Three photo sensors watch a stage's travel from inside the bed's channel. Each is on an upright plate; this part holds the plates. We build 200 a year.

Datum: the channel's floor, at the bed's middle, on a line of M3 threads; x across, y along, z up. The threads are at y −200, −20 and 100, 7 mm deep. The floor is flat from y −212 to 148.

The plates, 3 mm thick and 25 mm wide, lie against a face at x −4. Each has two M3 threads 14 mm apart at z 5, centred at y −165, 57 and 127. Each plate must move 1.5 mm either way along y to set its trip point, with the screws reached from the +x side. There the ball nut's bracket passes at x 13. The plates' screws are 8 mm long and must not stick out behind the plates. No load worth counting, clean air.

This is a light, straight bar, so I saw it from 8 x 10 mm aluminium, 348 mm long, then mill and drill it. The length fits the flat part of the floor with 4 mm to spare at one end and 8 mm at the other.

The 8 mm width puts the plates' face at x −4. Three holes from above take the M3 screws to the floor.

For each plate there are two slots through the bar at half its height, 3.4 mm wide, with 3 mm between end centres. That is the 1.5 mm of setting either way. On the +x side the slots widen to 6.5 mm for a depth of 3 mm. The screw heads slide in there, flush with the bar and away from the nut's bracket. It also sets the grip: 5 mm of bar and 3 mm of plate use up the 8 mm screw exactly.

The model, in CadQuery:

```python
"""Sensor rail."""

import cadquery as cq

LIMIT_Y = (-165, 127)  # the two limit sensors
HOME_Y = 57  # pre-origin sensor
CLEAR = {2: 2.2, 2.5: 2.9, 3: 3.4, 4: 4.5, 5: 5.5, 6: 6.6, 8: 9}
COUNTERBORE = {3: 6.5, 4: 8, 5: 10, 6: 11, 8: 15}
SENSOR_RAIL_W = 8
SENSOR_RAIL_H = 10
SENSOR_RAIL_Y = (-208, 140)
SENSOR_RAIL_SCREW_Y = (-200, -20, 100)
SENSOR_YS = (LIMIT_Y[0], HOME_Y, LIMIT_Y[1])
TAB_PITCH = 14
TRIP_SLOT, TRIP_SINK = 3, 3  # slots in the rail set the trip points, from the open channel

TAB_HOLE_YS = [y + side * TAB_PITCH / 2 for y in SENSOR_YS for side in (-1, 1)]

rail = (
    cq.Workplane("XY", origin=(0, sum(SENSOR_RAIL_Y) / 2, 0))
    .box(
        SENSOR_RAIL_W,
        SENSOR_RAIL_Y[1] - SENSOR_RAIL_Y[0],
        SENSOR_RAIL_H,
        centered=(True, True, False),
    )
    .faces(">Z")
    .workplane(origin=(0, 0, SENSOR_RAIL_H))
    .pushPoints([(0, y) for y in SENSOR_RAIL_SCREW_Y])
    .hole(CLEAR[3])
)
for width, depth in ((CLEAR[3], SENSOR_RAIL_W), (COUNTERBORE[3], TRIP_SINK)):
    slots = (
        cq.Workplane("YZ", origin=(SENSOR_RAIL_W / 2, 0, 0))
        .pushPoints([(y, SENSOR_RAIL_H / 2) for y in TAB_HOLE_YS])
        .slot2D(TRIP_SLOT + width, width)
        .extrude(-depth)
    )
    rail = rail.cut(slots)

result = rail
```
